The upper end of a refrigerator door's hinge shaft must be held fast, in place and in angle, by a part screwed to the cabinet's roof. From the shaft's axis, three M5 threads lie in a straight line at 56.5, 86 and 115.5 mm to the rear; the side panel's inner face is 21.4 mm outboard, a fascia's edge 17 mm ahead, an upright partition 125.5 mm to the rear, and a slot 15 mm high in the side panel's front flange, which ends 16 mm outboard, lets the part through. The shaft ends in a 9 mm square, 4.5 mm long, above a shoulder at roof level, with an M5 thread and a 15 mm washer on top. A door closer twists the shaft with up to 6 N m as the door is pulled open, the door pulls sideways with about 40 N, and production is 2,000 a year.

Both loads lie in the plane of the roof, so a flat plate carries them on edge. About the middle screw they add up to 6 + 40 × 0.086 = 9.4 N m, which the outer screws, 59 mm apart, take with about 160 N each. No fold is needed.

The thickness follows from the shaft. Its square is 4.5 mm long, so a 5 mm plate stands 0.5 mm proud of it: the washer then clamps the plate against the shaft's shoulder and takes up any axial play. The square hole is 9.2 mm, so the closer's angle is set without any key.

The plate is 30 × 138 mm. It reaches 14 mm ahead of the axis, 3 mm short of the fascia, and 124 mm behind it, 1.5 mm short of the partition. It stays 6 mm clear of the side panel's inner face, but only 1 mm clear of the slot's end. The screw holes are 5.6 mm, which leaves some room to align the door.

It is laser cut from S235, square hole included, its corners rounded to 6 mm, then tumbled and zinc plated.

The model, in CadQuery:

```python
"""Top bracket, where it sits in the cabinet: x from the cabinet's middle, y rearward from its front face, z up from the floor.

The shaft's axis stands at PIVOT, and the plate lies on the roof at ROOF.
"""

import cadquery as cq

ROOF = 1855
M5_CLEAR = 5.6
PLATE_T = 5
PIVOT = (326.5, -43)
HINGE_PITCH = 29.5
SQUARE = 9
HINGE_ROW = [(0, k * HINGE_PITCH) for k in (-1, 0, 1)]

result = (
    cq.Workplane("XY", origin=(PIVOT[0], -57, ROOF))
    .box(30, 81 + 57, PLATE_T, centered=(True, False, False))
    .edges("|Z")
    .fillet(6)
    .faces(">Z")
    .workplane(origin=(PIVOT[0], 43, ROOF))
    .pushPoints(HINGE_ROW)
    .hole(M5_CLEAR)
    .faces(">Z")
    .workplane(origin=(*PIVOT, ROOF))
    .rect(SQUARE + 0.2, SQUARE + 0.2)
    .cutThruAll()
)
```
